A wheel rocker swings on a 20 mm pin under a vehicle's chassis. This part carries the pin's bearings. The same part serves three rockers per vehicle, so 180 are needed a year. Datum: the pin's axis.
- Chassis: a flat 6.35 mm steel plate whose underside is 50.4 mm above the axis.
- Bearings: two flanged bronze bushes, 26 mm outside, 20 mm long including a 3 mm flange of 32 mm, one from each end.
- Room along the pin: 63.7 mm from the rocker's face to a side wall. The pin's collar, both flanges and the pin's retained end take 16 mm of that.
- A 150 mm wheel turns beside it, its axle 100 mm from the datum and level with it.
- Motion: 2.5° each way, slow.
- Load: 1,410 N vertical near mid-length, or 960 N acting 67 mm from it.
- Two of them set the drive wheels parallel, and must return to place after removal.

The off-centre load decides the length. 960 N x 67 mm = 64 N m, shared by bushes whose middles are 30 mm apart, gives about 2.6 kN on the worse one, or 6.5 MPa on 20 x 20 mm. That suits slow swinging in sintered bronze. The block is 44 mm long, which nearly fills the room.

It is milled from S235 bar, standing on end, so that both bushes sit in one through bore of 26 mm H7 and are in line without a second set-up.

Round the bore the outside radius is 21 mm: 8 mm of wall, and 4 mm to the tyre. A 60 mm head centred over the bore would touch the tyre, so it leans away by 9 mm. It takes four M8 threads 14 mm deep. Two 6 mm H7 dowel holes, 44 mm apart, bring it back to the same angle after service.

The model, in CadQuery:

```python
"""Pivot block."""

import cadquery as cq

PITCH = {3: 0.5, 4: 0.7, 5: 0.8, 6: 1, 8: 1.25, 10: 1.5, 16: 2}
LEAD_IN = 0.5  # chamfer at both ends of the bushes' bore
CASTOR_H = 100
WHEEL_D = 150
AXLE_Z = WHEEL_D / 2
BUSH_D = 26
BLOCK_L, BLOCK_W, BLOCK_HEAD, BLOCK_R, BLOCK_PITCH, BLOCK_THREAD = 44, 60, 24, 21, (24, 40), 14
BLOCK_OFFSET, BLOCK_DOWEL_PITCH, BLOCK_DOWEL_DEEP = BLOCK_W / 2 - BLOCK_R, 44, 10  # its head leans away from the tread
ROCKER_ROOM = 25.4
BASE_Z = CASTOR_H + ROCKER_ROOM
DOWEL_D = 6
SIDES = (1, -1)


def block_outline():
    """The pivot block from the side, about its bore."""
    top, heel = BASE_Z - AXLE_Z, BLOCK_W - BLOCK_R
    return (
        cq.Workplane("XY")
        .moveTo(-BLOCK_R, 0)
        .threePointArc((0, -BLOCK_R), (BLOCK_R, 0))
        .lineTo(heel, top - BLOCK_HEAD)
        .lineTo(heel, top)
        .lineTo(-BLOCK_R, top)
        .close()
    )


top, heel = BASE_Z - AXLE_Z, BLOCK_W - BLOCK_R
head = (BLOCK_OFFSET, top, BLOCK_L / 2)
pilot, floor = DOWEL_D / 2 - 0.1, BLOCK_DOWEL_DEEP + 0.5  # the drill goes deeper than the reamer

block = (
    block_outline()
    .extrude(BLOCK_L)
    .edges(cq.selectors.NearestToPointSelector((BLOCK_R, 0, BLOCK_L / 2)))
    .fillet(12)
    .edges(cq.selectors.NearestToPointSelector((heel, top - BLOCK_HEAD, BLOCK_L / 2)))
    .fillet(10)
)

# H7 seat of the bushes
block = block.cut(cq.Workplane("XY").circle(BUSH_D / 2).extrude(BLOCK_L))
block = block.edges("%CIRCLE").filter(lambda e: e.IsClosed()).chamfer(LEAD_IN)

block = (
    block.copyWorkplane(cq.Workplane("ZX", origin=head))
    .rarray(*BLOCK_PITCH, 2, 2)
    .cboreHole(6.8, 8, BLOCK_THREAD, BLOCK_THREAD + 3 * PITCH[8])
)
block = (
    block.copyWorkplane(cq.Workplane("ZX", origin=head))
    .pushPoints([(0, s * BLOCK_DOWEL_PITCH / 2) for s in SIDES])
    .hole(DOWEL_D, BLOCK_DOWEL_DEEP)  # H7
)

drill = (
    cq.Workplane("XY")
    .polyline([(0, 0), (pilot, 0), (pilot, -floor), (0, -floor - 0.6 * pilot)])
    .close()
    .revolve(360, (0, 0, 0), (0, 1, 0))
)
for s in SIDES:
    block = block.cut(drill.translate((BLOCK_OFFSET + s * BLOCK_DOWEL_PITCH / 2, top, BLOCK_L / 2)))

result = block
```
